Please design the short link that steers the elbow of a toy's walking leg. There are eight per toy, so 1.6 million a year.

One end swings on a fixed 4 mm peg, between a flat seat and the peg's 8 mm collar, 4 mm apart. The other end, 19 mm away, turns on a 3.3 mm pin of the leg's rod. That pin stands on a 7.6 mm shoulder, level with the seat. Two lugs at its tip, 1.4 mm wide and 2.6 mm in radius, leave 3.4 mm between shoulder and lugs. They point along the rod, which in walking stands 42 to 83° from the line between your pivots.

The child hooks the link on and off by hand. A stalled motor can load it with 29 N along its length, in pull or push. The mould may have no slides.

Strength is no issue here: 29 N on a bar of 6.2 by 2.4 mm is 2 MPa. What shapes the link is the fit at its two ends.

At the peg the eye is 3.6 mm thick, and at the pin 3.0 mm. Each has 0.4 mm of side play in the space given. Between them the bar needs only 2.4 mm. The peg hole is 4.2 mm and the pin hole 3.5 mm, about 0.2 mm of running play in both.

The pin hole has two notches to let the lugs through. They lie along the link, so the lugs stay at least 42° away from them in walking. To unhook it, the child turns the link in line with the rod.

I mould it in ABS, which takes the knocks of play. The back is one flat face, and all the thicker parts rise from it. The mould parts on that face and opens straight.

The model, in build123d:

```python
"""Lower rocker."""

import functools
import math
from build123d import *

PLAY = 0.2  # running play of moulded pivots
DRAFT = 0.7
LOWER_ROCKER = 19
LINK_T = 2.4
LEG_T = 3
PEG_EYE_T = 3.6
PIVOT_HOLE = 3.5
LUG_R = 2.6
LUG_W = 1.4
EYE_D, SHOULDER_D = 8, 7.6
PEG_D = 4
LOWER_ROCKER_W = 6.2
PEG_EYE_D, PEG_BOSS_D = 8.8, 7.4
PEG_HOLE = PEG_D + PLAY
UP = (Align.CENTER, Align.CENTER, Align.MIN)


def slope(degrees):
    return math.tan(math.radians(degrees))


def turned(*points):
    """A solid of revolution about Z through (radius, z) points."""
    with BuildPart() as solid:
        with BuildSketch(Plane.XZ):
            with BuildLine():
                Polyline(*points, close=True)
            make_face()
        revolve(axis=Axis.Z)
    return solid.part


def boss(d, root, tip):
    """A drafted round boss along Z, d across at its root."""
    return turned((0, root), (d / 2, root), (d / 2 - abs(tip - root) * slope(DRAFT), tip), (0, tip))


def keyhole():
    """A pivot hole with two notches along X that pass the lugs."""
    with BuildSketch() as hole:
        Circle(LUG_R + PLAY)
        Rectangle(3 * LUG_R, LUG_W + 1.5 * PLAY, mode=Mode.INTERSECT)
        Circle(PIVOT_HOLE / 2)
    return hole.sketch


@functools.cache
def make_lower_rocker():
    """Peg eye at the origin, elbow keyhole on +X."""
    with BuildPart() as rocker:
        with BuildSketch() as outline:
            Rectangle(LOWER_ROCKER, LOWER_ROCKER_W, align=(Align.MIN, Align.CENTER))
            Circle(PEG_EYE_D / 2)
            with Locations((LOWER_ROCKER, 0)):
                Circle(EYE_D / 2)
            fillet([v for v in outline.vertices() if abs(abs(v.Y) - LOWER_ROCKER_W / 2) < 0.01], EYE_D)
        extrude(amount=LINK_T)
        add(boss(PEG_BOSS_D, LINK_T, PEG_EYE_T))
        with Locations((LOWER_ROCKER, 0)):
            Cylinder(SHOULDER_D / 2, LEG_T, align=UP)
        with BuildSketch():
            Circle(PEG_HOLE / 2)
            with Locations((LOWER_ROCKER, 0)):
                add(keyhole())
        extrude(amount=PEG_EYE_T, mode=Mode.SUBTRACT)
    return rocker.part


result = make_lower_rocker()
```
